Each jaw of a bolt cutter turns on a bolt held in two straps. The bolt goes in from the front, and one spanner on the rear nut must be enough to set the side play.

Stack, measured from the front strap's outer face:

- 0 to 8 mm: front strap, 14 mm hole, 30 HRC, with a 0.5 mm chamfer at the face.
- 8.05 to 19.05 mm: jaw, 14 mm bore, swinging 12.6°.
- 19.1 to 27.1 mm: rear strap, 14 mm hole.
- Then an M12 washer, 2.5 mm thick with a 13 mm bore, and an M12 × 1.25 lock nut, 12 mm high with its insert.

Tolerances and wear can shorten the stack by 0.5 mm, and the nut must still close it.

The jaw pushes sideways with 99.3 kN, shared equally by the straps. The nut sees no cutting load. In front of the strap there is 6 mm of room. Greased, used outdoors. Quantity: 40,000 a year.

Bending decides the diameter. With the load spread over jaw and straps, the moment is 49.7 kN × 6.8 mm = 338 N m. A 13.9 mm shank in 42CrMo4, class 12.9, uses 69% of its plastic moment; 11.9 mm would be fully plastic at 309 N m. The surface still passes yield at the worst cut, which I accept and want tested. Shear is 327 MPa.

The shank has 0.1 mm of play in the jaw. It ends at 26.4 mm, 0.7 mm inside the rear strap, so the washer always lands on the strap. A relief 10 mm across follows, up to the thread at 30 mm, and lets the nut run on when the stack shortens. At 44 mm long, the bolt passes right through the insert.

The head is a plain low dome, 4.5 mm high. A 7 mm neck, 14.02 mm across and knurled straight, bites into the strap and stops the bolt turning.

Cold heading with rolled knurl and thread suits the quantity; the relief, a groove that heading cannot form, is turned before the thread is rolled. The shank is ground after hardening and the bolt blackened.

CAD program (FreeCAD, mm):

```python
"""Pivot bolt."""

import math

import FreeCAD as App
import Part
from FreeCAD import Vector

JAW_T = 11
PIVOT_D = 14
STRAP_T = 8  # bright drawn flat bar, EN 10278 h11: 0.09 under at most
SIDE_PLAY = 0.1  # set by the lock nuts, which also take up wear
STACK = 2 * STRAP_T + JAW_T + SIDE_PLAY
HEAD_D, HEAD_EDGE_R = 17.5, 2
HEAD_H, HEAD_RIM_H, UNDER_HEAD_R = 4.5, 3, 0.4
DOME_H = HEAD_H - HEAD_RIM_H
DOME_R = ((HEAD_D / 2) ** 2 + DOME_H ** 2) / (2 * DOME_H)
RUN_PLAY = 0.1
KNURL_OVER = 0.02  # the neck before rolling; a straight knurl rises 0.15 from it and beds into the softer strap
JOURNAL_D, KNURL_D = PIVOT_D - RUN_PLAY, PIVOT_D + KNURL_OVER
TAKE_UP = 0.7  # the journal ends so far inside the rear strap, for tolerances and wear
KNURL_L, JOURNAL_L, BOLT_L = STRAP_T - 1, STACK - TAKE_UP, 44  # from under the head
THREAD_D = 12
THREAD_L = 14
RELIEF_D, RELIEF_R = 10, 0.6  # DIN 76 thread relief, over which the nut runs on freely
POINT_L = 1  # chamfer at the tip

# half the section, with the low domed head on top
dome_top = Vector(0, 0, HEAD_H)
dome_mid = Vector(HEAD_D / 4, 0, HEAD_H - DOME_R + math.sqrt(DOME_R ** 2 - (HEAD_D / 4) ** 2))
dome_rim = Vector(HEAD_D / 2, 0, HEAD_RIM_H)
dome = Part.Arc(dome_top, dome_mid, dome_rim).toShape()
outline = Part.makePolygon([
    dome_rim,
    Vector(HEAD_D / 2, 0, 0),
    Vector(KNURL_D / 2, 0, 0),  # the neck is knurled straight
    Vector(KNURL_D / 2, 0, -KNURL_L),
    Vector(JOURNAL_D / 2, 0, -KNURL_L),
    Vector(JOURNAL_D / 2, 0, -JOURNAL_L),
    Vector(RELIEF_D / 2, 0, -JOURNAL_L),
    Vector(RELIEF_D / 2, 0, THREAD_L - BOLT_L),
    Vector(THREAD_D / 2, 0, THREAD_L - BOLT_L),
    Vector(THREAD_D / 2, 0, POINT_L - BOLT_L),
    Vector(THREAD_D / 2 - POINT_L, 0, -BOLT_L),
    Vector(0, 0, -BOLT_L),
    dome_top,
])
section = Part.Face(Part.Wire([dome] + outline.Edges))
bolt = section.revolve(Vector(0, 0, 0), Vector(0, 0, 1), 360)

for diameter, z, radius in (
    (HEAD_D, HEAD_RIM_H, HEAD_EDGE_R),
    (KNURL_D, 0, UNDER_HEAD_R),
    (RELIEF_D, -JOURNAL_L, RELIEF_R),
):
    # a full circle has a single vertex, in the plane of the section
    start = Vector(diameter / 2, 0, z)
    edges = [e for e in bolt.Edges if len(e.Vertexes) == 1 and e.Vertexes[0].Point.isEqual(start, 1e-3)]
    bolt = bolt.makeFillet(radius, edges)

result = bolt
Part.show(result)
```
